The pinion on a servo motor's 2.3 mm plain shaft starts the gear train. The shaft ends 5.0 mm above the motor's face, and a fixed boss fills the first 1.4 mm. The driven wheel has 77 teeth, module 0.3, 20°, shifted -0.24; it lies 14.0 mm away, 3.1 to 4.6 mm above the same face, and must turn 4.8 times slower. A hole 6.4 mm across surrounds the pinion, with a roof at 5.6 mm. It runs greased at up to 15,400 rpm and passes 48 mN·m at the current limit. We need 3,000 a year.

Sixteen teeth give 77:16, or 4.8:1. Shifted by +0.4, they spread the pair to the 14.0 mm centres. The tips are then 5.64 mm across, so the pinion passes through the 6.4 mm hole already mounted on the motor.

The tooth load is 0.048 / 0.0024 = 20 N. Over the wheel's 1.5 mm width that is roughly 150 MPa at the roots, which brass C360 can carry. Brass turns and hobs easily and needs no hardening.

The pinion is 3 mm long, twice the wheel's width. The extra length gives the shaft more grip and covers the mesh at both sides.

There is no room for a set screw or key: only 1.0 mm of metal lies between bore and tooth roots. The bore is therefore 2.29 mm, 0.01 mm tight on the shaft, with retaining compound. A chamfer starts it straight.

CAD program (CadQuery, mm):

```python
"""Motor pinion. Origin: the middle of the underside, which lies 2.0 mm above the motor's face; the bore's chamfer is at this end."""

from math import acos, cos, hypot, pi, radians, sin, tan
import cadquery as cq

LEAD_IN = 0.3


class Teeth:
    def __init__(self, module, count, shift, thinning):
        self.module, self.count, self.shift, self.thinning = module, count, shift, thinning


PRESSURE_ANGLE, SHIFT = 20, 0.4
MOTOR_PINION = Teeth(0.3, 16, SHIFT, 0.025)
MOTOR_PINION_L = 3
MOTOR_PINION_BORE = 2.29  # 0.01 tight, with retaining compound: 310 MPa round the bore, and it holds 8 times the motor's torque


def polar(r, angle):
    return r * cos(angle), r * sin(angle)


def tip_d(teeth):
    return teeth.module * (teeth.count + 2 + 2 * teeth.shift)


def root_d(teeth):
    return teeth.module * (teeth.count - 2.5 + 2 * teeth.shift)


def half_tooth(teeth, r):
    """Half the angle that a tooth spans at radius r."""
    m, z, x, alpha = teeth.module, teeth.count, teeth.shift, radians(PRESSURE_ANGLE)
    roll = acos(min(m * z / 2 * cos(alpha) / r, 1))
    return (m * (pi / 2 + 2 * x * tan(alpha)) - teeth.thinning) / (m * z) + tan(alpha) - alpha - (tan(roll) - roll)


def gear_sketch(teeth):
    """Involute teeth with round roots; one tooth points along +x."""
    m, z, alpha = teeth.module, teeth.count, radians(PRESSURE_ANGLE)
    tip, root, pitch = tip_d(teeth) / 2, root_d(teeth) / 2, m * z / 2
    foot = hypot(pitch * cos(alpha), max(pitch * sin(alpha) - m * (1 - teeth.shift) / sin(alpha), 0))
    radii = [foot + (tip - foot) * (k / 5) ** 1.5 for k in range(6)]
    gear = cq.Workplane("XY").moveTo(*polar(foot, -half_tooth(teeth, foot)))
    for k in range(z):
        mid, following = 2 * pi * k / z, 2 * pi * (k + 1) / z
        rise = [polar(r, mid - half_tooth(teeth, r)) for r in radii]
        fall = [polar(r, mid + half_tooth(teeth, r)) for r in radii[::-1]]
        gear = (
            gear.spline(rise[1:], includeCurrent=True)
            .threePointArc(polar(tip, mid), fall[0])
            .spline(fall[1:], includeCurrent=True)
            .threePointArc(polar(root, (mid + following) / 2), polar(foot, following - half_tooth(teeth, foot)))
        )
    return gear.close()


result = (
    gear_sketch(MOTOR_PINION)
    .extrude(MOTOR_PINION_L)
    .faces("<Z")
    .workplane(origin=(0, 0, 0))
    .cskHole(MOTOR_PINION_BORE, MOTOR_PINION_BORE + 2 * LEAD_IN, 90)
)
```
